Design the closing member of a DN40 water valve, which turns 90 degrees inside a rubber liner. From its centre, the liner has a bore of 41.2 mm with a land 8 mm wide, and flats of 19 mm diameter 18.1 mm above and below, on which the member must seal at every angle. Two stems with tangs of 9.9 × 8.9 mm (12.6 mm over the corners), the long side in the member's plane, reach in to 6.3 mm from the centre above and 11.3 mm below; the upper one brings 15 N m, or 37 N m if the member jams, and both carry the thrust of 17.6 bar on the shut face, in water up to 100 °C, for 10,000 valves a year at low cost.

Ductile iron with nickel plating gives strength and a smooth, rust-resistant rim for less than cast stainless. The casting is turned, broached, ground and polished before plating.

The rim is part of a 42.3 mm sphere, which squeezes the liner by 0.55 mm all round. Its edges are rounded to R1.5, so they slide into the rubber instead of cutting it. The hubs are 19 mm across and end 19 mm from the centre, 0.9 mm into the liner's flats.

Sockets of 10 × 9 mm take the tangs, 13 mm deep above for the torque and 8 mm below. Each has a countersunk mouth and 2 mm of chip room for the broach.

The web is 5 mm thick. Between the hubs it bends alone: half the thrust, 1.24 kN, on an arm of 10 mm over 42.3 × 5² / 6 mm³ gives 70 MPa, well below the iron's yield.

The part in FreeCAD (millimetres):

```python
"""Disc."""

import FreeCAD as App
import Part
from FreeCAD import Vector
import math

STOCK = 2
DISC_D, DISC_T = 42.3, 5  # DN40
RIM_R = 1.5  # the polished edges that slide into the rubber
HUB_D, HUB_END = 19, 19
UPPER_HUB_Z, LOWER_HUB_Z, HUB_BLEND = -2, -5.5, 1.5
SOCKET_L, SOCKET_W = 10, 9  # oblong, so that a stem enters only in line with the disc
UPPER_SOCKET, LOWER_SOCKET = 13, 8  # depths
PILOT_D, CHIP_ROOM, SOCKET_MOUTH = 9.2, 2, 11.5


def make_disc_casting():
    """The disc as it leaves the sand, parted at y = 0."""
    r, end = HUB_D / 2, DISC_D / 2 + 2 * STOCK
    casting = Part.makeCylinder(2 * end, DISC_T, Vector(0, -DISC_T / 2, 0), Vector(0, 1, 0))
    s = math.sqrt(0.5)
    for z, radius, side in ((UPPER_HUB_Z, r / 2, 1), (LOWER_HUB_Z, r - 1, -1)):
        p1 = Vector(0, 0, z)
        p2 = Vector(r - radius, 0, z)
        p3 = Vector(r - radius + radius * s, 0, z + side * radius * (1 - s))
        p4 = Vector(r, 0, z + side * radius)
        p5 = Vector(r, 0, side * (end - 2))
        p6 = Vector(r - 2 + 2 * s, 0, side * (end - 2 + 2 * s))
        p7 = Vector(r - 2, 0, side * end)
        p8 = Vector(0, 0, side * end)
        profile = Part.Wire([
            Part.LineSegment(p1, p2).toShape(),
            Part.Arc(p2, p3, p4).toShape(),
            Part.LineSegment(p4, p5).toShape(),
            Part.Arc(p5, p6, p7).toShape(),
            Part.LineSegment(p7, p8).toShape(),
            Part.LineSegment(p8, p1).toShape(),
        ])
        hub = Part.Face(profile).revolve(Vector(0, 0, 0), Vector(0, 0, 1), 360)
        casting = casting.fuse(hub)
    # The outlines of the hubs on both sides of the disc, without its round rim
    outlines = [
        edge
        for face in casting.Faces
        if isinstance(face.Surface, Part.Plane) and abs(face.normalAt(0, 0).y) > 0.999
        for edge in face.Edges
        if not isinstance(edge.Curve, Part.Circle)
    ]
    casting = casting.makeFillet(HUB_BLEND, outlines)
    return casting.common(
        Part.makeSphere(DISC_D / 2 + STOCK - 0.5, Vector(0, 0, 0), Vector(0, -1, 0))
    )


disc = make_disc_casting().common(
    Part.makeSphere(DISC_D / 2, Vector(0, 0, 0), Vector(0, -1, 0))
)
rim = [
    edge
    for face in disc.Faces
    if isinstance(face.Surface, Part.Sphere)
    for edge in face.Edges
    if abs(edge.CenterOfMass.y) > 1
]
disc = disc.makeFillet(RIM_R, rim)
disc = disc.common(
    Part.makeBox(2 * DISC_D, 2 * DISC_D, 2 * HUB_END, Vector(-DISC_D, -DISC_D, -HUB_END))
)

# Sockets for both stems
for side, depth in ((1, UPPER_SOCKET), (-1, LOWER_SOCKET)):
    mouth, inward = Vector(0, 0, side * HUB_END), Vector(0, 0, -side)
    pilot = Part.makeCylinder(PILOT_D / 2, depth + CHIP_ROOM, mouth, inward)
    # 90 degree countersink, its seam turned into a corner of the socket
    countersink = Part.makeCone(SOCKET_MOUTH / 2, 0, SOCKET_MOUTH / 2, mouth, inward)
    countersink.rotate(Vector(0, 0, 0), Vector(0, 0, 1), 45)
    bottom = HUB_END - depth if side > 0 else -HUB_END
    socket = Part.makeBox(
        SOCKET_L, SOCKET_W, depth, Vector(-SOCKET_L / 2, -SOCKET_W / 2, bottom)
    )
    disc = disc.cut(pilot.fuse(countersink)).cut(socket)

result = disc
Part.show(result)
```
